- One of two supports that carry a voltage transformer on the floor of a switchgear panel. The floor is 2 mm sheet steel and can't be reached from below.
- Datum: the transformer's centre, at the top of the floor.
- The transformer's base plate is 450 × 240 mm and 10 mm thick. It has 11 mm holes at x = ±210 mm, in two rows 100 mm in front of and behind the centre. M10 × 20 bolts go in from above.
- The transformer weighs about 60 kg (estimate), shared by both supports.
- For lifting, slings go through slots near the plate's left and right ends and pass under it. The slots reach 35 mm to the front and rear of the centre, and this strip must stay free.
- Condensation at night.
- Quantity: 1,200 a year.

The floor is too thin for an M10 thread, and no nut can be held beneath it. A solid bar welded on top supplies the thread instead. The bolts reach 20 - 10 = 10 mm into it, so 15 mm of height holds them with 5 mm left above the floor.

The same 15 mm lifts the base plate off the floor, and that gap is where the slings pass. At 40 mm wide, the rail covers 80 to 120 mm from the centre and stays 45 mm clear of the sling slots.

The length of 450 mm equals the base plate's, so the plate is supported from end to end and the weight, about 300 N a rail, is spread along the thin floor. The threads are 15 mm from the ends.

A 40 × 15 mm flat in S235 is a stock size that welds well. It only needs sawing to length, two drilled and tapped holes, and powder coating together with the floor, with the threads plugged so that the bolts still go in.

The part in CadQuery (millimetres):

```python
"""VT rail, drawn about its own centre with its underside on z = 0.

In the panel that centre lies 100 mm in front of the transformer's centre, or 100 mm behind it for the second rail.
"""

import cadquery as cq


def grid(us, vs):
    return [(u, v) for u in us for v in vs]


def both(size, about=0):
    return (about - size, about + size)


VT_SCREWS = grid(both(210), both(100))
VT_RAIL = (450, 40, 15)


def vt_rail_taps():
    return [(x, 0) for x, _ in VT_SCREWS[::2]]


def make_vt_rail():
    return (
        cq.Workplane("XY")
        .box(*VT_RAIL, centered=(True, True, False))
        .faces(">Z")
        .workplane()
        .pushPoints(vt_rail_taps())
        .hole(10)
    )


result = make_vt_rail()
```
